A small circuit board that switches a hopper's belt motor needs a closed housing under the hopper. Datum: the hopper's underside is z = 0; x runs forward from its rear end, y from its centre line.

- Board: 73 x 69.7 x 1.6, upright and lengthwise in y, parts on one side up to 25 mm high, with only low ones along the lower edge. It must slide out for service.
- The motor's mounting plate, at z = 0, has two M4 threads at x = 24 and 36, y = -30. Two beams also lie at z = 0, outside y = ±35.
- Two motor leads come down at x = 38, y = 26, through a snap-in bush for a 10 mm hole.
- A cable leaves downward through an M12 x 1.5 gland.
- Both ends are shut by flat covers, each on two M3 countersunk screws.
- Loose screws and dust fall around it, and it tips with the hopper.
- 200 a year.

A board that slides out wants grooves, and grooves cost nothing in an extruded section. So the case is a 94 length of hollow 6063 profile, 42 x 79, with two grooves 2.0 wide for the 1.6 board. The board stands toward one side, which leaves 30 for its parts.

Each groove is 2.3 deep, which puts their bottoms 70.6 apart. An extruded 70 may come out 0.45 too small, so the board's 69.7 has at least 70.15. Grooves 2 deep would be 70.0 apart, only 0.3 more than the board's height, and might jam it. If the section comes out 0.45 too large instead, the board still reaches 0.95 into the upper groove.

The wall thicknesses follow the screws. The sides are 3. The roof is 8, to hold the covers' upper M3 threads, and the floor is 5, for the gland's thread. A 7 wide rib on the floor takes the lower M3 threads; between it and the board 9 remain, enough for the low parts there.

The roof is too thick for the leads' bush: snap-in bushes catch behind sheet of up to about 3, not 8. Its bore of 8 also stays open round two thin leads, wide enough for a loose screw. So the bush is set in silicone sealant, and filled with it once the leads are through. The sealant is a neutral-curing one, since the acid from the common kind would corrode the board in its closed case. The leads unplug at the board, so it still slides out.

Two M4 screws go up through the roof from inside, so nothing shows. The board stops just short of their heads. The roof also lies against both beams, which steadies the case when the hopper tips.

A year's 200 cases use only 19 m of profile, so one press run lasts for years; the die is the price of having no brackets or card guides. After sawing come drilling, tapping and black anodising.

The model, in FreeCAD:

```python
"""Belt control case. A length of hollow section; the board slides into its grooves."""

import FreeCAD as App
import Part
from FreeCAD import Vector

UP, DOWN, BACK, FRONT = Vector(0, 0, 1), Vector(0, 0, -1), Vector(0, 1, 0), Vector(0, -1, 0)


def about(width, middle=0):
    return middle - width / 2, middle + width / 2


def seat(x, y, z, out=UP):
    """Where a screw or fitting bears, and the direction out of the work."""
    return Vector(x, y, z), out


PITCH = {3: 0.5, 4: 0.7, 5: 0.8, 6: 1, 8: 1.25, 10: 1.5, 12: 1.75}
CLEAR = {3: 3.4, 4: 4.5, 5: 5.5, 6: 6.6, 8: 9, 10: 11, 12: 13.5}
BOARD_T = 1.6
BEAM_IN = 35
MOTOR_PLATE_T = 10
CASE_X, CASE_Y, CASE_H, CASE_WALL, CASE_ROOF, CASE_FLOOR, CASE_END_T = (17, 59), (-47, 47), 79, 3, 8, 5, 3
CASE_MID, CASE_SCREW_Z = sum(CASE_X) / 2, (-4.5, -64)
CASE_END_SCREWS = [seat(CASE_MID, y, z, out)
                   for y, out in ((CASE_Y[0] - CASE_END_T, FRONT), (CASE_Y[1] + CASE_END_T, BACK))
                   for z in CASE_SCREW_Z]
CASE_SCREWS = [seat(x, MOTOR_PLATE_T / 2 - BEAM_IN, -CASE_ROOF, DOWN) for x in (24, 36)]
CASE_GLAND, LEAD_HOLE = seat(49, 15, -CASE_H, DOWN), ([seat(CASE_MID, 26, 0)], 10)
CARD_X = 24
CARD_GROOVE = 2.3  # deep enough for the board when the section comes out small


def across(xs, zs, ys, radius=0):
    """A bar from one y to the other, with its long edges rounded if a radius is given."""
    bar = Part.makeBox(xs[1] - xs[0], ys[1] - ys[0], zs[1] - zs[0], Vector(xs[0], ys[0], zs[0]))
    if radius:
        long_edges = [e for e in bar.Edges if abs(e.BoundBox.YLength - (ys[1] - ys[0])) < 0.01]
        bar = bar.makeFillet(radius, long_edges)
    return bar


def drill(shape, seats, d, depth):
    for point, out in seats:
        shape = shape.cut(Part.makeCylinder(d / 2, depth, point, out * -1))
    return shape


def tap_drill(d, pitch=None):
    return round(d - (pitch or PITCH[d]) + 0.01, 1)


def tap(shape, seats, d, screw_length, pitch=None):
    """A blind thread for a screw of that length, with the tap drill running on under it."""
    shape = drill(shape, seats, d, screw_length + 1.5 * (pitch or PITCH[d]))
    return drill(shape, seats, tap_drill(d, pitch), screw_length + 3.5 * (pitch or PITCH[d]))


floor = CASE_FLOOR - CASE_H
case = across(CASE_X, (-CASE_H, 0), CASE_Y, 1)
case = case.cut(across((CASE_X[0] + CASE_WALL, CASE_X[1] - CASE_WALL), (floor, -CASE_ROOF), CASE_Y))
case = case.cut(across(about(BOARD_T + 0.4, CARD_X + BOARD_T / 2), (floor - CARD_GROOVE, CARD_GROOVE - CASE_ROOF), CASE_Y))
case = case.fuse(across(about(7, CASE_MID), (-CASE_H, CASE_SCREW_Z[1] + 3.5), CASE_Y, 2)).removeSplitter()
case = tap(case, CASE_END_SCREWS, 3, 10)
case = drill(case, CASE_SCREWS, CLEAR[4], CASE_ROOF)
case = drill(case, [CASE_GLAND], 12, CASE_FLOOR)  # M12 x 1.5
case = drill(case, *LEAD_HOLE, CASE_ROOF)  # for the motor's leads; their bush is set in silicone and filled with it

result = case.removeSplitter()
Part.show(result)
```
